Each cable of a 100 A breaker is clamped by a cage that an M6 screw pulls up against a fixed copper tongue. Design the cage.

- Tongue: 11.4 mm wide and 3 mm thick. The cage slides on over its end.
- The screw is 16 mm long and stands on the tongue's front face. The cable lies behind the tongue.
- Cable: bare stranded copper, 16 to 35 mm², up to 9 mm across. The strands must stay together and must not be twisted.
- Tightening torque 2.5 N·m, about 2.6 kN of pull. Retightened over the years.
- The bay is 16.4 mm wide and 12 mm long, and reaches 18.5 mm behind the tongue.
- Dry indoor air, in an enclosure.
- 400,000 a year.

At 400,000 a year the cage is folded from 2 mm steel strip in a progressive die.

- Inside it is 12 mm wide and 14.5 mm high. When it is let down, 11.5 mm is open behind the tongue for the cable.
- The top is two flaps lapped over each other. The M6 thread runs through both and so has 4 mm, where one layer would give only two turns.
- The floor's corners have a 2.5 mm inside radius. They form a trough that gathers the strands, and the tongue closes it.
- Length is 11 mm. Taken as a built-in beam, the floor sees 2,600 × 14 / 8 over 11 × 2² / 6, about 620 MPa. Soft steel would sag, so the cage is carbonitrided and tempered to 34 HRC, then zinc-plated.
- Outside it is 16 mm wide, so the bay's walls keep it from turning with the screw.

CAD program (OpenSCAD, mm):

```openscad
/* Terminal collar. A rising cage with a lapped top. Its screw stands on the tongue and, at 2.5 N m, draws the floor up under
a conductor of 16 to 35 mm2 to IEC 60228; the tongue closes the trough, and nothing turns on the strands. */

$fn = 96;

SEAM = 47;
TONGUE_W = 11.4;
COLLAR_T = 2;
COLLAR_L = 11;
COLLAR_R = [2.5, 1];
WINDOW = [12, 14.5];
TROUGH = COLLAR_R[0] - sqrt(pow(COLLAR_R[0], 2) - pow(COLLAR_R[0] - (WINDOW[0] - TONGUE_W) / 2, 2));  // left when shut on the tongue's edges
eps = 0.01;

tapped = true;

t = COLLAR_T;
half = WINDOW[0] / 2;
floor_r = COLLAR_R[0];
top_r = COLLAR_R[1];
x = half + t / 2;
low = -TROUGH - t / 2;
top = WINDOW[1] - TROUGH + t / 2;
flap = half - top_r;

// A rectangle from the origin, with that one corner rounded.
module rounded(size, r) {
    hull() {
        translate([r, r]) circle(r);
        translate([r, 0]) square([size[0] - r, size[1]]);
        translate([0, r]) square([size[0], size[1] - r]);
    }
}

// The section of a strip bent once, its outer corner at the origin, with inner bend radius r.
module folded(size, t, r) {
    difference() {
        rounded(size, r + t);
        translate([t, t]) rounded(size, r);
    }
}

module section() {
    // floor and lower walls
    for (i = [-1, 1])
        translate([i * (x + t / 2), low - t / 2])
            scale([-i, 1])
                folded([x + t / 2 + eps, half - low + t / 2], t, floor_r);

    // upper walls and lapped top
    for (lap = [[-1, top], [1, top + t + 0.05]]) {
        i = lap[0];
        z = lap[1];
        translate([i * (x + t / 2), z + t / 2])
            scale([-i, -1])
                folded([x + t / 2 + flap, z + t / 2 - half + eps], t, top_r);
    }
}

module collar() {
    difference() {
        rotate([90, 0, 0])
            linear_extrude(height = COLLAR_L, center = true)
                section();
        if (tapped)
            translate([0, 0, half])
                cylinder(d = 6, h = SEAM - half);  // M6
    }
}

collar();
```
